The rear bay of an orchard sprayer's body has an upward-swinging door on each flank. A rail is needed under each door, and the same piece is to serve a third time under the roof.
- It is welded between two posts with 918.5 mm clear between them.
- Heights from the body's widest line: the panel below ends at -2 mm and the door begins at +35 mm. The rail fills most of that strip, flush with the skin.
- The door's latch cam catches behind it, near mid-length, 32 mm inward of the skin's outer face.
- Someone may lean on it: 500 N at the middle.
- Under the roof it spans two cross bars, also 918.5 mm apart, and steadies a panel whose top edge is 30 mm below the roof sheet.
- 180 a year; outdoor use.

Two numbers settle the section: the cam passes 32 mm behind the skin, and the upright panel ends 30 mm below the roof. A 30 x 30 tube suits both, and in the 37 mm strip under the door it leaves a small gap above and below.

For stiffness I choose a 3 mm wall. If the ends merely rested, 500 N at the middle would give 115 N m. With a section modulus of 2,340 mm³, which allows for the rounded corners, that is 49 MPa, and the rail would sag 1.1 mm. Welded ends make it stiffer still, so the latch keeps its grip.

S235 welds easily and is strong enough. The piece is sawn square to 918.5 mm and has no holes, so any of the three places takes any piece.

The part in build123d (millimetres):

```python
"""Belt rail."""

from build123d import *

Z = Vector(0, 0, 1)
SKIN = 1.5
HOOP = (30, 60, 3)
HOOP_YS = (SKIN + 30, 1010, 2070, 2745)
BELT = (30, 30, 3)
BAYS = [((a + b) / 2, b - a - HOOP[1]) for a, b in zip(HOOP_YS, HOOP_YS[1:])]  # middle and clear length


def drill(d, places, depth, frame):
    """Holes under screws, in a piece that stands at frame."""
    with Locations(*[frame.inverse() * p * Pos(0, 0, 1) for p in places]):
        Cylinder(d / 2, depth + 1, align=(Align.CENTER, Align.CENTER, Align.MAX), mode=Mode.SUBTRACT)


def box_tube(section, length, mitres=(0, 0)):
    """Box tube along z, with its ends sawn at these angles."""
    w, h, wall = section
    with BuildSketch(Plane.XY.offset(-w)) as sketch:
        RectangleRounded(w, h, 2 * wall)
        RectangleRounded(w - 2 * wall, h - 2 * wall, wall, mode=Mode.SUBTRACT)
    extrude(sketch.sketch, length + 2 * w)
    saw_ends(length, mitres)


def saw_ends(length, mitres):
    for z, mitre, keep in zip((0, length), mitres, (Keep.TOP, Keep.BOTTOM)):
        split(bisect_by=Plane((0, 0, z), z_dir=Z.rotate(Axis.Y, -mitre)), keep=keep)


section = BELT
length = BAYS[0][1]
mitres = (0, 0)
drilled = ()
frame = None

with BuildPart() as tube:
    box_tube(section, length, mitres)
    for d, places, depth in drilled:
        drill(d, places, depth, frame)

result = tube.part
```
